When a latch lets go, this spring must throw open the parachute hatch of an unmanned aircraft. Until then it stays loaded under the closed hatch.

- The hatch weighs 60 g, with its centre 92 mm from the hinge, and opens through 130°.
- Torque wanted: at least 0.2 N m shut and 0.1 N m fully open.
- The spring sits round the 4 mm hinge rod, between two faces 53 mm apart.
- The skin passes about 6 mm from the rod's axis.
- Fixed end: a flat seat, from 16 to 28 mm out from the axis and 4.2 mm to one side of it.
- Moving end: a 4 mm peg on the hatch, 20 mm from the axis. With the hatch shut it stands 125° round from the direction in which the seat runs out, on the seat's side of the axis, and it swings back toward that direction as the hatch opens.
- It may get damp and can't be oiled.
- 40 a year.

Lifting the hatch takes 0.06 x 9.81 x 0.092 = 0.054 N m, so the torque asked for leaves plenty for air and friction. The difficulty is to keep torque through 130°, which needs a soft spring with many turns.

It is of 1.4 mm stainless spring wire, with a mean diameter of 7 mm when it is wound up under the shut hatch. There it clears the rod by 0.8 mm all round and the skin by almost 2. Nearly 33 turns at 1.5 mm pitch fill 51 of the 53 mm. The rate is about 0.29 N m per turn. Wound up by 0.9 of a turn as it is fitted, the spring gives 0.26 N m shut and still 0.15 open.

At 0.26 N m the wire bends with 32 x 260 / (π x 1.4³) = 965 MPa, a little over half of what hard-drawn wire of this size holds.

Both legs are straight and 23 mm long, so they reach past the peg and well onto the seat. A wire bender makes the whole shape without tooling.

The program draws the spring in its free shape, to which it is bent. Bent to the shape in which it stands under the shut hatch, it would lie between seat and peg with no torque at all, where 0.2 N m is wanted. The free shape has 0.9 of a turn less: 32 turns at a mean diameter of 7 x 32.9 / 32 = 7.2 mm, with the legs pointing opposite ways. Its pitch is 1.5 x 32.9 / 32 = 1.54 mm, as the spring hardly changes in length when it is wound up.

CAD program (CadQuery, mm):

```python
"""Hatch spring in its free shape, to which it is bent; it is wound up by 0.9 of a turn as it is fitted.

The first leg points along +Y from the coil, which winds along +Z round the hinge rod's axis.
"""

import math
import cadquery as cq

neck_turn = 125  # from the seat's direction round to the peg, hatch shut
peg_at = 20
peg_d = 4
spring_wire = 1.4
spring_r = 3.5  # wound up, under the shut hatch
spring_pitch = 1.5  # wound up
spring_turns = 32  # free
spring_leg = 23
spring_offset = spring_r + spring_wire / 2  # from the axis to the outside of a leg
spring_turn = neck_turn + math.degrees(math.asin((spring_offset + peg_d / 2) / peg_at))  # the leg that lies on the peg
spring_wound = 360 * spring_turns + spring_turn + 180  # under the shut hatch
spring_sweep = 360 * spring_turns  # free: the legs point opposite ways
spring_growth = spring_wound / spring_sweep  # of radius and pitch, from wound up to free
spring_length = spring_pitch * spring_wound / 360

coil = cq.Wire.makeHelix(
    spring_pitch * spring_growth, spring_length, spring_r * spring_growth
).rotate(cq.Vector(0, 0, 0), cq.Vector(0, 0, 1), 180)
spring = (
    cq.Workplane(cq.Plane(origin=coil.positionAt(0), normal=coil.tangentAt(0)))
    .circle(spring_wire / 2)
    .sweep(coil, isFrenet=True)
)
legs = [
    cq.Solid.extrudeLinear(spring.faces(end).val(), cq.Vector(0, way * spring_leg, 0))
    for end, way in (("<Z", 1), (">Z", -1))
]
for leg in legs:
    spring = spring.union(cq.Workplane(obj=leg))

result = spring
```
